A cast conduit hub sits on the roof of an outdoor meter box, and rain must not creep in under it. Design the seal between them.

From the hub's centre: its flange is 82 x 98 mm with 8 mm corners, and the roof's opening is 62.7 mm across. At x ±30, y ±37 mm the hub has feet, 11 mm across at the root, with M5 screws through them. The feet stand on the roof, metal on metal, and fix the gap at 2 mm. The screws have their own sealing washers. The sheet below is thin and must not bow. We need 20,000 a year.

The gap is fixed at 2 mm by the feet, so the seal only has to fill it with a steady squeeze. I use closed-cell EPDM sponge, 3 mm thick: it is pressed by a third however hard the screws are tightened, and it is soft enough not to bow the roof.

The outline follows the flange, for the widest sealing band. Four 11 mm holes let the feet through to bare metal. Between each of them and the 62.7 mm opening there are still 10.8 mm of foam, and 5.5 mm remain to the nearest outer edge. A steel-rule die cuts it all in one stroke.

CAD program (build123d, mm):

```python
"""Gasket."""

from build123d import *

TRADE = {"1/2": 22.2, "3/4": 28.2, "1": 34.9, "1-1/4": 44, "1-1/2": 50.4, "2": 62.7}  # NEMA 250 conduit openings
HUB_FLANGE = (82, 98)
HUB_CORNER = 8
HUB_SCREWS = [(x, y) for x in (-30, 30) for y in (-37, 37)]
GASKET_T = 3
STOP_D = 11

with BuildPart() as gasket:
    with BuildSketch():
        RectangleRounded(*HUB_FLANGE, HUB_CORNER)
        Circle(TRADE["2"] / 2, mode=Mode.SUBTRACT)
        with Locations(*HUB_SCREWS):
            Circle(STOP_D / 2, mode=Mode.SUBTRACT)
    extrude(amount=GASKET_T)

result = gasket.part
```
